Design the larger gear of the first reduction in a vehicle's wheel drive. It runs in an oil bath at about 800 rpm and sees 52 N m when the motor's brake drops in.

The mating pinion has 17 teeth, right-hand helix, normal module 1.25, 20°, profile shift +0.3, at 60 mm centres. The ratio is 74:17.

Measure z along the gear's shaft from its shoulder. The shaft is 17 n5 from z 0 to 20, with a seat for a 5 × 5 × 18 key sunk 3 mm. A 6202 bearing's inner ring, 21 mm across, closes the seat at z 20. The pinion's teeth span z 5 to 19. A 38 mm washer on the pinion's axis reaches up to z 4, and the housing cover begins at z 20. The housing leaves a radius of 54 mm. Sixty a year.

Centres of 60 mm with 91 teeth of module 1.25 set the helix: cos β = 56.875/60, so β is 18.6°, left-handed to suit the pinion. The shift is −0.3, which balances the pinion's and keeps the centres. The tip circle is 99 mm and clears the housing.

The teeth are 12 mm wide, from z 6 to 18, with 2 mm to the washer and to the cover. The key needs more length than that. A 30 mm hub fills the space back to the shoulder and makes the bore 20 mm long. The key's 13 mm straight part then carries 52 N m / 8.5 mm = 6.1 kN at 235 MPa. A 12 mm key would see about 440 MPa.

On the other side a 24 mm boss, 2 mm high, meets the bearing's inner ring.

The gear is turned, hobbed and broached in 16MnCr5, then case hardened for the flanks. The bore is ground to H6, so a press fit centres it and the key drives it.

CAD program (FreeCAD, mm):

```python
"""Counter gear. Its z 0 is the end of the teeth that faces the shaft's shoulder, which is z 6 in the brief."""

import FreeCAD as App
import Part
from FreeCAD import Vector
from math import acos, atan2, cos, degrees, hypot, pi, radians, sin, sqrt, tan

LEAD_IN = 0.5
GEAR_M, GEAR_Z, PINION_Z, GEAR_SHIFT, BACKLASH = 1.5, 65, 15, 0.3, 0.1  # the slow stage, spur
FAST_M, FAST_GEAR_Z, FAST_PINION_Z = 1.25, 74, 17  # the motor's stage, helical
CENTRES = GEAR_M * (GEAR_Z + PINION_Z) / 2
HELIX = degrees(acos(FAST_M * (FAST_GEAR_Z + FAST_PINION_Z) / 2 / CENTRES))
COUNTER_GEAR_BORE = 17
COUNTER_GEAR_L = 14
COUNTER_GEAR_FACE = 12
COUNTER_HUB_D = 30
COUNTER_HUB_L = 6

ORIGIN, AXIS_Z = Vector(0, 0, 0), Vector(0, 0, 1)


def polar(r, angle):
    return Vector(r * cos(radians(angle)), r * sin(radians(angle)), 0)


def disc(d, z0, z1):
    return Part.makeCylinder(d / 2, z1 - z0, Vector(0, 0, z0))


def block(x0, x1, y0, y1, z0, z1):
    return Part.makeBox(x1 - x0, y1 - y0, z1 - z0, Vector(x0, y0, z0))


def pitch_radius(module, count, helix=0):
    return module * count / 2 / cos(radians(helix))


def helix_lead(module, count, helix):
    return 2 * pi * pitch_radius(module, count, helix) / tan(radians(helix))


def spline(points):
    curve = Part.BSplineCurve()
    curve.interpolate(points)
    return curve.toShape()


def gear_outline(module, count, shift=0, backlash=0, helix=0):
    """Involute teeth, 20 degrees, with a tooth on +x and the root curve that a hob leaves."""
    a, r, depth, round_r = radians(20), pitch_radius(module, count, helix), module * (1.25 - shift), 0.25 * module
    half = (pi * module / 2 - backlash) / 2 + shift * module * tan(a)
    centre_v = depth - round_r
    centre_u = half + centre_v * tan(a) + round_r / cos(a)
    slant = 1 / cos(radians(helix))

    def cut_by(u, v, normal):
        """Where the hob's point (u along its pitch line, v below it) touches the tooth."""
        reach = v / tan(normal) / slant
        return polar(hypot(reach, r - v), degrees((u * slant + reach) / r - atan2(reach, r - v)))

    def flipped(points):
        return [Vector(p.x, -p.y, 0) for p in reversed(points)]

    tip_r, across = r + module * (1 + shift), atan2(slant * tan(a), 1)
    top = -(sqrt(tip_r**2 - (r * cos(across)) ** 2) - r * sin(across)) * sin(across)
    low = centre_v + round_r * sin(a)
    flank = [cut_by(half + v * tan(a), v, a) for v in (top + (low - top) * k / 4 for k in range(5))]
    root = [cut_by(centre_u - round_r * cos(n), centre_v + round_r * sin(n), n) for n in map(radians, (20, 28, 42, 62, 90))]
    step = 360 / count
    root_end = root[-1]
    next_root = polar(hypot(root_end.x, root_end.y), step - degrees(atan2(root_end.y, root_end.x)))
    tooth = [
        spline(flipped(root)),
        spline(flipped(flank)),
        Part.Arc(flipped(flank)[-1], Vector(tip_r, 0, 0), flank[0]).toShape(),
        spline(flank),
        spline(root),
        Part.Arc(root_end, polar(r - depth, step / 2), next_root).toShape(),
    ]
    return Part.Wire([edge.rotated(ORIGIN, AXIS_Z, k * step) for k in range(count) for edge in tooth])


def helical_teeth(module, count, z0, z1, shift, helix, turned=0):
    """Right-handed for a positive helix; halfway up, a tooth stands at the angle that is given."""
    lead = helix_lead(module, count, helix)
    twist = 360 * (z1 - z0) / lead
    section = gear_outline(module, count, shift, BACKLASH, helix)
    section = section.rotated(ORIGIN, AXIS_Z, turned - twist / 2).translated(Vector(0, 0, z0))
    spine = Part.Wire([Part.makeLine(Vector(0, 0, z0), Vector(0, 0, z1))])
    guide = Part.makeHelix(abs(lead), z1 - z0, 1, 0, lead < 0).translated(Vector(0, 0, z0))
    sweep = Part.BRepOffsetAPI.MakePipeShell(spine)
    sweep.setAuxiliarySpine(guide, True, 0)
    sweep.add(section)
    sweep.build()
    sweep.makeSolid()
    return sweep.shape()


def keyway_reach(shaft_d, key):
    return shaft_d / 2 - key[3] + key[1] + 0.3


def keyway(shaft_d, key, z0, z1):
    return block(0, keyway_reach(shaft_d, key), -key[0] / 2, key[0] / 2, z0, z1)


COUNTER_KEY = (5, 5, 18, 3)


def keyed_bore(gear, d, z0, z1, key):
    gear = gear.cut(disc(d, z0, z1))
    rims = [e for e in gear.Edges if isinstance(e.Curve, Part.Circle) and abs(e.Curve.Radius - d / 2) < 1e-3]
    gear = gear.makeChamfer(LEAD_IN, rims)
    return gear.cut(keyway(d, key, z0, z1))


gear = helical_teeth(FAST_M, FAST_GEAR_Z, 0, COUNTER_GEAR_FACE, -GEAR_SHIFT, -HELIX, 180 / FAST_GEAR_Z)
gear = gear.fuse(disc(COUNTER_HUB_D, -COUNTER_HUB_L, 0))
gear = gear.fuse(disc(24, COUNTER_GEAR_FACE, COUNTER_GEAR_L))
gear = keyed_bore(gear, COUNTER_GEAR_BORE, -COUNTER_HUB_L, COUNTER_GEAR_L, COUNTER_KEY)

result = gear
Part.show(result)
```
